We need the lift-off top of a half-size talking skull; a single piece covers the year. Datum: front of the cut, x left, y back along the cut, z square up from it, in millimetres.

The outside continues the skull from a rim 91 long and 69 wide to a crown 33 high. The skull's rim has 3.3 mm sockets, 3.5 deep, at (±26, 21.5) and (0, 86.8), and 4 x 2 magnets sunk 0.1 at (±30.3, 42).

Below it, a circuit board's front corners reach (21, 12, 8) and (-9, 8, 8). A servo plug ends at (9, 34, 22.5), and its wires need 4 mm above that to turn. Lamps on the board shine upward, and the cap must throw their light back down.

It carries a 28 mm speaker, 5 deep, on a lead, which must be heard outside. It comes off by hand, yet holds the 145 g skull when lifted by the crown. Indoor use.

Lifting by the crown puts 0.145 x 9.81 = 1.4 N on the joint. Two 4 x 2 mm magnets facing those in the skull should give about 7.6 N, to be tested, and still let go by hand. Pads thicken the wall around them. Three pins, 3 mm across and 3 mm long, take the sideways location.

White resin suits a single print with fine skull seams, and its pale inside reflects the lamps. Printed crown up, the cap keeps supports off its outside. The wall is nominally 3 mm, eased over the servo plug and at the board's corners, so it is thinner there.

The speaker faces out at the back, away from the plug and the face. It is glued into a 28.4 mm seat on a ring that closes off the space in front of the cone, behind 19 holes of 2.4 mm. A lug under the crown takes a tie for its lead, so that a pull does not reach the solder joints.

The part in build123d (millimetres):

```python
"""Cap, drawn in its place on the upright head: origin between the ear holes, x left, y back, z = 0 at the floor of the eye sockets.
The brief's datum is CUT: it lies at (0, -41.5, 32.3) here, and its y falls 12 degrees toward the back."""

import functools
import math
from bisect import bisect
from build123d import *
from build123d import BRepBuilderAPI_MakeFace

CRANIUM = {
    "vault": (0, "egg", (0, 6, 21), (34.5, 42.5, 33), 2.2),  # back of the head
    "forehead": (6, "egg", (0, -15.5, 22), (29, 27.3, 26.5), 2.25),
    "crown": (4, "egg", (0, -3, 33), (21, 29, 21), 2.15),
    "occiput": (8, "egg", (0, 17, 3), (25, 23.5, 14), 2.2),
    "temporal lobe": (6, "egg", (18, -4, 8), (14.5, 18, 11.5), 2.3),
}
FACE = {
    "base": (4, "rib", (0, -22, 1, 6), (0, -2, 0, 5)),
    "mask": (4, "egg", (0, -31, 8), (23.5, 11, 14), 2.4),
    "temple": (-6, "egg", (32, -23.5, 2), (8.5, 6.5, 16), 2),
    "brow": (3.5, "rib", (1.5, -42.3, 19.5, 2.8), (7, -41.8, 21, 3.3), (13, -39.5, 21.5, 3), (19, -35.5, 20, 2.3)),
    "socket rim": (3, "rib", (7, -41.3, 17, 1.5), (12, -41.2, 18.2, 1.5), (18, -38.8, 17.3, 1.6), (22.6, -35.3, 14.6, 1.7), (24.8, -33.3, 10.5, 1.7),
                   (24.8, -32.8, 5, 2), (23, -34, 0, 2), (18, -37.7, -1.2, 1.5), (12, -39.6, -0.3, 1.3), (7, -40.8, 3, 1.3)),
    "upper jaw": (4, "egg", (0, -32, -10), (13.3, 11.5, 15), 2.4),
    "cheek": (3, "egg", (21.8, -32, -3), (5.3, 5.2, 5.8), 2.7),
    "cheek wing": (3, "rib", (25.2, -31, 5.5, 1.5), (25.7, -29.5, 0.5, 2.1)),
    "cheek root": (5, "rib", (9.5, -33.5, -9.5, 4.3), (15, -34.3, -4.3, 4.3), (20, -33.5, -3, 3.8)),
    "nose side": (5, "rib", (3, -40.5, 10, 2), (4, -41, 3, 2.5), (5, -40.5, -4, 3)),
    "nose bridge": (3.5, "rib", (0, -42.4, 13.5, 2.4), (0, -44.7, 9, 2.3), (0, -48, 4.6, 2.2)),
    "nose": (2.5, "egg", (0, -41, -3), (6.5, 7, 9.5), 2.2),
    "nose rim": (2, "rib", (1.2, -48.8, 4, 1.2), (3, -47.8, 3, 1.2), (4.6, -46.2, -0.5, 1.2), (5.5, -45.4, -4.5, 1.2), (5.5, -45, -8, 1.1),
                 (4.4, -45.3, -10.6, 1.1), (2.2, -45.9, -11, 1)),
    "gum": (3, "egg", (0, -34, -20), (12.3, 13.3, 9), 2.2),
    "gum front": (3, "rib", (1, -42.5, -13, 3), (1.5, -44.5, -22, 3)),
    "gum back": (3, "rib", (8, -38, -19, 3.2), (9.2, -26, -17.5, 3.5)),
    "gum line": (-1, "egg", (0, -46, -42), (60, 52, 19.2), 2),
    "palate": (-2.5, "egg", (0, -28, -24), (7.3, 15, 8), 2.3),
}
FACE_STROKES = {
    "first root": (0.75, (2, -48, -23, 1.4), (2, -46.8, -17, 1.1)),
    "second root": (0.7, (5.6, -46.5, -23, 1.2), (5, -45.5, -17.5, 1)),
    "eye tooth root": (0.95, (9, -43.8, -22.5, 1.4), (8.2, -42.8, -15, 1.3)),
    "fourth root": (0.4, (11.3, -40.5, -22, 1.2), (10.8, -40, -17.5, 1)),
    "fifth root": (0.35, (12.6, -37, -22, 1.2), (12.4, -36.5, -17.5, 1)),
    "first furrow": (-0.3, (4, -47.3, -22, 0.6), (3.6, -46.3, -17.5, 0.7)),
    "second furrow": (-0.45, (7.3, -45.3, -22, 0.7), (6.6, -44.3, -17, 0.9)),
    "gum edge": (0.35, (5.6, -46.4, -22.3, 0.9), (8.6, -44.2, -22.2, 0.9), (10.8, -41.3, -22, 0.9), (12.2, -37.5, -21.6, 0.9)),
    "spine ridge": (0.9, (0, -46.8, -12, 0.9), (0, -46.5, -15.5, 0.7)),
    "nose sill": (-0.5, (3, -45.6, -14, 1.4), (5.5, -43.6, -13.5, 1.3)),
    "cheek hollow": (-0.9, (12, -39.5, -6, 3), (13, -38, -9, 3)),
    "nose root": (-0.9, (0, -45.5, 14.8, 2), (3, -44.5, 14.8, 2)),
    "brow furrow": (-0.5, (0, -44, 26, 3), (12, -41.5, 26.5, 2.8), (21, -35, 23.5, 2.5)),
    "temporal line": (0.6, (24.5, -33, 16, 1.2), (25.5, -30, 20.5, 1.3), (27.5, -24, 25, 1.6), (30.5, -14, 30, 2.2)),
    "nose side suture": (-0.25, (2.3, -44.2, 13, 0.5), (2.5, -45.1, 10.5, 0.5), (3.5, -44.8, 6.5, 0.5)),
    "brow notch": (-0.35, (11.4, -42.6, 17.5, 0.6), (12, -43.6, 19.2, 0.6)),
    "coronal suture": (-0.35, (0, -9, 54, 1), (9.6, -10.6, 52.2, 1), (19.6, -14.3, 46.2, 1), (26.8, -19.3, 36.6, 1), (28.2, -24.5, 28, 0.9),
                       (27.7, -26, 21, 0.8), (26.1, -25.8, 16, 0.8)),
    "crown suture": (-0.3, (0, -9, 54, 1.1), (0, 7, 54.5, 1.2), (0, 22, 52.1, 1.3), (0, 38, 44.3, 1.5)),
    "ear suture": (-0.3, (27.6, -21.1, 16.4, 0.9), (32.7, -11, 19.8, 1), (34.4, 2, 20.5, 1.1), (33.7, 13, 14.5, 1.2),
                   (30.6, 17, 6, 1.2)),
    "neck knuckle": (1.6, (8, 9, -12.6, 2), (10, 14, -12.6, 2.2)),
}
HEAD_CORE, HEAD_TILT = (0, -28, 1), 14  # the skin is laid in rings about a line from the nose to the back of the head
ORBIT_AT, ORBIT_APEX, ORBIT_FRONT = (15, 8.6), (12.3, -22, 8), (-28.5, -31.5)
ORBIT_RIM = (9.3, 9.3, 8.6, 8.3, 9.3, 9.9, 9.5, 8.2, 7.6, 8.1, 9.2, 9.3)  # radius every 30 degrees, from the outer side over the top
ORBIT_WALL = [(0, 0, 1), (0.2, 0.32, 0.93), (0.4, 0.62, 0.74), (0.6, 0.85, 0.48), (0.8, 1, 0.22), (0.94, 0.985, 0.07), (1.04, 1.03, 0.004),
              (1.14, 1.14, 0)]  # share of the radius before and after sinking, share of the depth
ORBIT_ROOF = 0.7  # the roof arches up behind the rim
MASTOID_AT, MASTOID_HALF, MASTOID_PULL = (24.5, 7.5, -3.5), (5.5, 6, 6.5), (0, -2, -8)  # the knob behind the ear
WALL = 3
CUT_FRONT = (0, -41.5, 32.3)
CUT_SLOPE = 12
CUT = Pos(CUT_FRONT) * Rot(-CUT_SLOPE, 0, 0)
PIN_D = 3
PIN_L = 3
PINS = [(26, 21.5), (-26, 21.5), (0, 86.8)]
MAGNET_D, MAGNET_H, MAGNET_PLAY, MAGNET_SUNK, MAGNETS = 4, 2, 0.2, 0.1, [(30.3, 42), (-30.3, 42)]
MAGNET_PAD = [(31.8, -8, 1.6), (30.3, -3, 3.6), (30.3, 3, 3.6), (30.3, 8, 1.6)]  # x, height over the cut, radius
JAW_AXIS = (0, -7, -14)
HOLLOW_R, HOLLOW_W = 13, 42  # the servo's hollow under the floor
BRAIN_CASE = CRANIUM | {  # the room inside lies one wall within these forms
    "temple": FACE["temple"],
    "socket roof": (-3, "egg", (13, -33, 7), (13, 12, 11), 2.3),
    "nose roof": (-3, "egg", (0, -33, 2), (8, 14, 14), 2.2),
    "servo hump": (-2, "rib", (*JAW_AXIS, HOLLOW_R), (HOLLOW_W / 2, *JAW_AXIS[1:], HOLLOW_R)),
    "side pin pad": (-2, "rib", (27, -21.2, 24, 1.6), (27, -20.4, 28.5, 1.6)),
    "back pin pad": (-2, "rib", (0, 43.6, 10, 1.6), (0, 44.6, 15, 1.6)),
}
BRAIN_CORE = (0, 0, 32)
BOARD_L = 65
BOARD_W = 30
BOARD_R = 3
COMPUTER_T, ADDON_T, BOARD_GAP, BOARD_ROOM = 1.4, 1.6, 11, 0.6
STACK = Pos(2.3, -3.3, 15.3) * Rot(-17, 0, 0) * Rot(0, 0, 97)  # the back end dips into the cranium, and the USB plugs turn it a little
ADDON = STACK * Pos(0, 0, COMPUTER_T + BOARD_GAP)
SPEAKER_D = 28
SPEAKER = Pos(0, 32.3, 39.6) * Rot(-39, 0, 0)
SPEAKER_RING_D, SPEAKER_RING_BORE, SPEAKER_RING_H, SPEAKER_SEAT, SPEAKER_PLAY = 31, 24.6, 9, 1.6, 0.4
GRILLE_HOLE, GRILLE_PITCH, GRILLE_RINGS = 2.4, 4, 2  # rings of 6 and 12 sound holes round one in the middle
TIE_W = 2.5
TIE_T = 1
TIE_PLAY = 0.3
TIE_LUG = (3.4, 3, 8)
TIE_BAR = 1.4
LEAD_TIE = Plane((3.5, 12.5, 46), (0.1, 0.1, 1), (-0.5, 0.9, -0.04)).location
LEAD_D, LEAD_LUG_H = 2, 4.8
PLUG_ROOM = [(9, -2.2, 44.2, 8), (2, -2.2, 45, 8)]  # the cap is eased over the servo's plug, for the bend of its wires


def through(rows, t):
    """The row at t (0 to the last row's number) on a smooth curve through rows of numbers."""
    k = min(int(t), len(rows) - 2)
    t, b, c = t - k, rows[k], rows[k + 1]
    a = rows[k - 1] if k else [2 * p - q for p, q in zip(b, c)]
    d = rows[k + 2] if k + 2 < len(rows) else [2 * q - p for p, q in zip(b, c)]
    return [q + t * (r - p + t * (2 * p - 5 * q + 4 * r - s + t * (3 * (q - r) + s - p))) / 2 for p, q, r, s in zip(a, b, c, d)]


def finer(rows, steps, closed=False):
    """The same curve with so many steps from row to row."""
    if closed:
        return [through([rows[-1], *rows, *rows[:2]], 1 + k / steps) for k in range(steps * len(rows))]
    return [through(rows, k / steps) for k in range(steps * (len(rows) - 1) + 1)]


def ramp(value, start, end):
    """Rises smoothly from 0 at start to 1 at end."""
    t = min(max((value - start) / (end - start), 0), 1)
    return t * t * (3 - 2 * t)


def egg(centre, half, full):
    """How far a point lies outside an egg; with the middle and radius of a ball round it."""
    (cx, cy, cz), (a, b, c) = centre, half

    def gap(x, y, z):
        u, v, w = abs(x - cx) / a, abs(y - cy) / b, abs(z - cz) / c
        p, q, r = u ** (full - 1), v ** (full - 1), w ** (full - 1)
        size = (p * u + q * v + r * w) ** (1 / full)
        return (size - 1) * size ** (full - 1) / math.hypot(p / a, q / b, r / c)
    return gap, centre, 1.3 * max(half)


def rib(*beads, share=False):
    """The same for a round rib through beads; with share, the distance from its middle in radii."""
    beads = finer(beads, 3) if len(beads) > 2 else beads
    spans = [(*a, *(q - p for p, q in zip(a, b)), math.dist(a[:3], b[:3]) ** 2) for a, b in zip(beads, beads[1:])]

    def gap(x, y, z):
        least = math.inf
        for px, py, pz, r, dx, dy, dz, dr, square in spans:
            u, v, w = x - px, y - py, z - pz
            t = min(max((u * dx + v * dy + w * dz) / square, 0), 1)
            far = math.hypot(u - t * dx, v - t * dy, w - t * dz)
            least = min(least, far / (r + t * dr) if share else far - r - t * dr)
        return least
    middle = beads[len(beads) // 2][:3]
    return gap, middle, max(math.dist(middle, bead[:3]) + bead[3] for bead in beads)


def clay(forms, inset=0):
    """How far a point lies outside all the forms, blended; inset gives the far side of a wall."""
    forms = [(math.copysign(1, blend), 1.5 * abs(blend) or 1, *{"egg": egg, "rib": rib}[kind](*sizes)) for blend, kind, *sizes in forms.values()]

    def gap(x, y, z):
        point, total = (math.hypot(x, 0.5), y, z), math.inf  # the halves meet without a crease
        for way, width, form, middle, radius in forms:
            if math.dist(point, middle) - radius < way * total + width:
                a, b = way * total, form(*point)
                total = way * (min(a, b) - max(1 - abs(a - b) / width, 0) ** 3 * width / 6)
        return total + inset
    return gap


def surface_at(gap, start, way, far):
    """Where a line from start leaves the clay for the last time, as a distance; sought inward from far."""
    at = lambda r: gap(*(s + r * w for s, w in zip(start, way)))
    while (outer := at(far)) < 0:
        far += 2
    while (inner := at(near := far - max(0.8 * outer, 0.4))) > 0:
        far, outer = near, inner
    for _ in range(3):
        r = near + (far - near) * inner / (inner - outer)
        near, inner, far, outer = (near, inner, r, g) if (g := at(r)) > 0 else (r, g, far, outer)
    return r


def wrapped(gap, core, tilt, rings, steps):
    """Half rings of points on the clay, from its front to its back, each from the top down the left side."""
    c, s, far, out = math.cos(math.radians(tilt)), math.sin(math.radians(tilt)), [60] * (steps + 1), []
    for i in range(1, rings):
        a = math.pi * i / rings
        out.append([])
        for k in range(steps + 1):
            b = math.pi * k / steps
            x, y, z = math.sin(a) * math.sin(b), -math.cos(a), math.sin(a) * math.cos(b)
            way = (x, y * c - z * s, y * s + z * c)
            far[k] = surface_at(gap, core, way, far[k] + 3)
            out[-1].append([p + far[k] * w for p, w in zip(core, way)])
    return out


def both_sides(half_rings):
    """Whole rings, which start at the bottom."""
    return [[(-x, y, z) for x, y, z in ring[:0:-1]] + ring[:-1] for ring in half_rings]


def stroked(rings, strokes):
    """The rings, raised square to the skin along each stroke."""
    strokes = [(height, *rib(*beads, share=True)) for height, *beads in strokes.values()]
    out = [list(ring) for ring in rings]
    for i, (before, ring, after) in enumerate(zip(rings, rings[1:], rings[2:]), 1):
        for k, (x, y, z) in enumerate(ring):
            p = (abs(x), y, z)
            rise = sum(height * math.exp(-line(*p) ** 2) for height, line, middle, radius in strokes if math.dist(p, middle) < radius + 5)
            if abs(rise) > 0.001:
                u, v = ([b - a for a, b in zip(*pair)] for pair in ((before[k], after[k]), (ring[k - 1], ring[(k + 1) % len(ring)])))
                normal = [v[1] * u[2] - v[2] * u[1], v[2] * u[0] - v[0] * u[2], v[0] * u[1] - v[1] * u[0]]
                out[i][k] = [a + rise * n / math.hypot(*normal) for a, n in zip((x, y, z), normal)]
    return out


def skin(rings):
    """A smooth solid, shut at both ends: one cubic spline surface that has these closed rings as its control points."""
    mean = lambda *points: [sum(values) / len(points) for values in zip(*points)]
    net = []
    for ring in ([mean(*rings[0])] * len(rings[0]), *rings, [mean(*rings[-1])] * len(rings[0])):
        before, after = mean(ring[0], ring[0], ring[-1]), mean(ring[0], ring[0], ring[1])
        net.append([mean(before, after), after, *ring[1:], before, mean(before, after)])  # the seam closes without a crease
    flat = [[(i, k, 0) for k in range(len(net[0]) - 2)] for i in range(len(net) - 2)]
    spline = Face.make_surface_from_array_of_points(flat, min_deg=999, max_deg=999).geom_adaptor()  # a flat sheet with an even net of that size
    for i, row in enumerate(net, 1):
        for k, point in enumerate(row, 1):
            spline.SetPole(i, k, Vector(point).to_pnt())
    return Solid(Shell(Face.sew_faces([Face(BRepBuilderAPI_MakeFace(spline, 1e-7).Face())])[0]))


def oval(a, b, full=2, count=20):
    """Points round an oval of half sizes a and b; fuller than an ellipse above 2."""
    turns = [(math.cos(math.tau * k / count), math.sin(math.tau * k / count)) for k in range(count)]
    return [(a * c / size, b * s / size) for c, s in turns for size in [(abs(c) ** full + abs(s) ** full) ** (1 / full)]]


def limb(rows, across=(1, 0, 0), steps=4, count=20):
    """A bar with round ends through rows of x, y, z and one radius, or two: across and the other way."""
    rows = finer(rows, steps)
    centres, rings = [Vector(row[:3]) for row in rows], []
    for k, row in enumerate(rows):
        along = (centres[min(k + 1, len(rows) - 1)] - centres[max(k - 1, 0)]).normalized()
        up = along.cross(Vector(across)).normalized()
        side = up.cross(along)
        for angle in {0: (-75, -55, -30, 0), len(rows) - 1: (0, 30, 55, 75)}.get(k, (0,)):
            c, s = math.cos(math.radians(angle)), math.sin(math.radians(angle))
            rings.append([tuple(centres[k] + along * s * min(row[3:]) + side * u * c + up * v * c) for u, v in oval(row[3], row[-1], count=count)])
    return skin(rings)


def pair(*shapes):
    """These shapes of the left side, and their mirror images."""
    return [*shapes, *(shape.mirror(Plane.YZ) for shape in shapes)]


def sunk_orbit(point):
    """Where a point of the face goes when the eye socket is pressed in."""
    x, y, z = point
    u, w = x - ORBIT_AT[0], z - ORBIT_AT[1]
    rim = through([[r] for r in (ORBIT_RIM[-1], *ORBIT_RIM, *ORBIT_RIM[:2])], 1 + math.atan2(w, u) / math.tau % 1 * len(ORBIT_RIM))[0]
    share, stations = math.hypot(u, w) / rim, [row[0] for row in ORBIT_WALL]
    if share >= stations[-1]:
        return point
    k = bisect(stations, share) - 1
    _, wide, deep = through(ORBIT_WALL, k + (share - stations[k]) / (stations[k + 1] - stations[k]))
    roof = ORBIT_ROOF * math.sin(math.pi * max(deep, 0) ** 0.7) * ramp(w / math.hypot(u, w), 0, 1)
    way = (u * (wide / share - 1) + deep * (ORBIT_APEX[0] - ORBIT_AT[0]), deep * (ORBIT_APEX[1] - y),
           w * (wide / share - 1) + deep * (ORBIT_APEX[2] - ORBIT_AT[1]) + roof)
    return [p + ramp(y, *ORBIT_FRONT) * step for p, step in zip(point, way)]


def drawn_mastoid(point):
    """Where a point goes when the knob behind the ear is drawn out."""
    share = math.exp(-sum(((p - c) / half) ** 2 for p, c, half in zip(point, MASTOID_AT, MASTOID_HALF)) ** 1.3)
    return [p + share * step for p, step in zip(point, MASTOID_PULL)]


UP = (Align.CENTER, Align.CENTER, Align.MIN)
DOWN = (Align.CENTER, Align.CENTER, Align.MAX)
OUTWARD = (Align.MIN, Align.CENTER, Align.CENTER)


@functools.cache
def head():
    """The closed head's outer skin."""
    rings = wrapped(clay(CRANIUM | FACE), HEAD_CORE, HEAD_TILT, 120, 100)
    return skin(stroked(both_sides([[drawn_mastoid(sunk_orbit(p)) for p in ring] for ring in rings]), FACE_STROKES))


@functools.cache
def brain_case():
    return skin(both_sides(wrapped(clay(BRAIN_CASE, WALL), BRAIN_CORE, 0, 56, 44)))


def magnet_pads():
    """They stand out from the wall on both sides of the cut."""
    return pair(CUT * limb([(x, MAGNETS[0][1], z, r) for x, z, r in MAGNET_PAD], steps=2))


@functools.cache
def make_cap():
    with BuildPart() as ring:  # the speaker's seat, round the room in front of its cone
        with Locations((0, 0, -SPEAKER_SEAT)):
            Cylinder(SPEAKER_RING_D / 2, SPEAKER_RING_H, align=UP)
        Hole(SPEAKER_RING_BORE / 2)
        with Locations(Pos(0, 0, -SPEAKER_SEAT) * Rot(180, 0, 0)):
            CounterSinkHole((SPEAKER_D + SPEAKER_PLAY) / 2, (SPEAKER_D + SPEAKER_PLAY) / 2 + 0.3, SPEAKER_SEAT, 90)
    with BuildPart() as lug:
        with Locations((LEAD_D / 2, 0)):
            Box(LEAD_LUG_H, LEAD_D, TIE_LUG[2], align=OUTWARD)
        with Locations((LEAD_D / 2 + TIE_BAR, 0)):
            Box(TIE_T + TIE_PLAY, LEAD_D, TIE_W + 2 * TIE_PLAY, align=OUTWARD, mode=Mode.SUBTRACT)  # the tie's way under its bar
    with BuildPart() as room:  # the brain case, less the ring, pads and lug that stand in it
        add([brain_case(), limb(PLUG_ROOM, (0, 1, 0))])
        add([SPEAKER * ring.part, LEAD_TIE * lug.part, *magnet_pads()], mode=Mode.SUBTRACT)
    with BuildPart() as grille:
        with BuildSketch(Plane(SPEAKER)):
            Circle(GRILLE_HOLE / 2)
            for k in range(1, GRILLE_RINGS + 1):
                with PolarLocations(k * GRILLE_PITCH, 6 * k):
                    Circle(GRILLE_HOLE / 2)
        extrude(amount=SPEAKER_RING_H + WALL)
    with BuildPart() as board_room:  # the forehead is eased for the top board's corners
        with BuildSketch(Plane(ADDON).offset(-2 * WALL)):
            RectangleRounded(BOARD_L + 2 * BOARD_ROOM, BOARD_W + 2 * BOARD_ROOM, BOARD_R + BOARD_ROOM)
        extrude(amount=2 * WALL + ADDON_T + BOARD_ROOM)
    with BuildPart() as pin:
        Cylinder(PIN_D / 2, PIN_L, align=DOWN)
        chamfer(pin.edges().sort_by(Axis.Z)[0], 0.4)
    with BuildPart() as cap:
        add(head())
        split(bisect_by=Plane(CUT), keep=Keep.TOP)
        add(room.part, mode=Mode.SUBTRACT)
        add([grille.part, board_room.part], mode=Mode.SUBTRACT)
        with Locations(*[CUT * Pos(place) * Rot(180, 0, 0) for place in MAGNETS]):
            CounterSinkHole((MAGNET_D + MAGNET_PLAY) / 2, (MAGNET_D + MAGNET_PLAY) / 2 + 0.2, MAGNET_H + MAGNET_SUNK, 90)
        with Locations(*[CUT * Pos(place) for place in PINS]):
            add(pin.part)
    return cap.part


result = make_cap()
```
